The drive turret of a robot vacuum swivels endlessly in a 37.4 mm well. Its upper half, 35 mm across, ends at the axle's height. Design the lower half, which closes it and holds the wheel set in. 200,000 a year.

Datum: swivel axis and floor; x along the axle.
- Axle: steel, 2 x 30 mm, 10 mm up; it turns in half-bores of the upper part outside the wheels.
- Wheels: 20 mm across, from x = 6.7 to 11.7 mm on both sides. Only their hubs reach 11.7 mm; the rims end at 11.5 mm. The wheel set floats 0.15 mm each way.
- A gear, 14.6 mm across, sits on the axle from x = 3.5 to 6.7 mm, on one side only.
- Two 5 mm bosses of the upper part, 12.8 mm ahead of and behind the axis, end 9.4 mm up; pilots for 2.3 x 8 mm screws, heads 4.4 mm.

Jammed wheels load the axle with up to 9 N, level. Hair and grit lie on the floor.

The steel axle turns in this piece, so it is moulded in acetal, which makes a plain bearing without a bush. Ribs outside the wheels carry the lower half-bores, 2.2 mm across, and meet the upper part at the axle's height.

The cap is a dish with a 1.2 mm floor, 4 mm above the ground. Two slots let the wheels through, just long enough to clear them, to keep hair out.

The gear hangs lower than that floor, down to 2.7 mm. Lowering the whole dish would bring all of it close to the ground, so only the gear gets a local pan, 0.4 mm clear of it and 1.1 mm thick. It ends 1.2 mm above the ground, which suits hard floors but not rugs.

The bosses enter 0.6 mm deep recesses, which locate the halves and take the level load off the screws. Counterbores sink the screw heads.

The part in FreeCAD (millimetres):

```python
"""Turret cap."""

import math
import FreeCAD as App
import Part
from FreeCAD import Vector

WALL = 1.6
RIB = 1.1
DRAFT = 1.0
RIB_DRAFT = 0.6
RUN = 0.2
SLIP = 0.1
CLEAR = 2.7
BOSS_D = 5.0
SHAFT_D = 2.0
TURRET_D = 35
TURRET_UNDER = 4
TURRET_SCREWS = [(0, s * 12.8) for s in (-1, 1)]
WHEEL_D = 20
WHEEL_X = 6.7
WHEEL_W = 5
AXLE_Z, AXLE_L, AXLE_FLOAT = WHEEL_D / 2, 30, 0.3
BEARING_X = WHEEL_X + WHEEL_W + AXLE_FLOAT / 2
CROWN_OUT = 7.1
CROWN_TIP = 3.55
PAN_R, PAN_X = CROWN_OUT + 0.6, CROWN_TIP - 0.65  # the room for the crown gear in the turret's cap


def lean(height, degrees=DRAFT):
    return abs(height) * math.tan(math.radians(degrees))


def posts(spots, d, root, tip, draft=RIB_DRAFT):
    """Round posts or cored holes, d across at the tip and wider at the root."""
    wide, height = d / 2 + lean(tip - root, draft), tip - root
    if not draft:
        return [Part.makeCylinder(d / 2, height, Vector(x, y, root)) for x, y in spots]
    return [Part.makeCone(wide, d / 2, height, Vector(x, y, root)) for x, y in spots]


def rib(x0, x1, t, root, tip, draft=RIB_DRAFT):
    """A straight rib along x, t thick at the tip."""
    grow = lean(tip - root, draft)
    wedge = Part.makeWedge(x0 - grow, 0, -t / 2 - grow, -t / 2, x0,
                           x1 + grow, tip - root, t / 2 + grow, t / 2, x1)
    wedge.Placement = App.Placement(Vector(0, 0, root), App.Rotation(Vector(1, 0, 0), 90))
    return wedge


def panel(x0, x1, y0, y1, height, corner):
    """A plate between its edges, with rounded corners."""
    plate = Part.makeBox(x1 - x0, y1 - y0, height, Vector(x0, y0, 0))
    return plate.makeFillet(corner, [e for e in plate.Edges if e.BoundBox.ZLength > height / 2])


def round_axle(radius, x0, x1):
    return Part.makeCylinder(radius, x1 - x0, Vector(x0, 0, AXLE_Z), Vector(1, 0, 0))


r, floor, seat = TURRET_D / 2, TURRET_UNDER + 1.2, AXLE_Z - 0.6 - WALL

cap = Part.makeCone(r - 0.2, r, AXLE_Z - TURRET_UNDER, Vector(0, 0, TURRET_UNDER))
cap = cap.makeFillet(1.2, [e for e in cap.Edges if abs(e.CenterOfMass.z - TURRET_UNDER) < 0.01])
cap = cap.cut(Part.makeCone(r - WALL - 0.1, r - WALL, AXLE_Z - floor, Vector(0, 0, floor)))

# a pan under the crown gear, within the wheels' circle
pan = round_axle(PAN_R + RIB, PAN_X - RIB, WHEEL_X)
pan = pan.common(Part.makeBox(r, 2 * r, floor, Vector(0, -r, 0)))
cap = cap.fuse(pan).removeSplitter()
cap = cap.cut(round_axle(PAN_R, PAN_X, WHEEL_X))

bearings = [rib(*sorted((s * BEARING_X, s * (r - 1))), 3.6, floor, AXLE_Z) for s in (-1, 1)]
cap = cap.fuse(bearings + posts(TURRET_SCREWS, 7.4, floor, AXLE_Z)).removeSplitter()

cuts = [round_axle((SHAFT_D + RUN) / 2, -AXLE_L / 2 - 0.3, AXLE_L / 2 + 0.3)]
for s in (-1, 1):
    x0, x1 = sorted((s * (WHEEL_X - 0.5), s * (BEARING_X - SLIP)))
    cuts.append(panel(x0, x1, -9.5, 9.5, floor, 0.8))
cuts += posts(TURRET_SCREWS, 4.8, TURRET_UNDER, seat, DRAFT)
cuts += posts(TURRET_SCREWS, BOSS_D + RUN, AXLE_Z - 0.6, AXLE_Z, 0)
cuts += posts(TURRET_SCREWS, CLEAR, seat, AXLE_Z, 0)
for tool in cuts:
    cap = cap.cut(tool)

result = cap.removeSplitter()
Part.show(result)
```
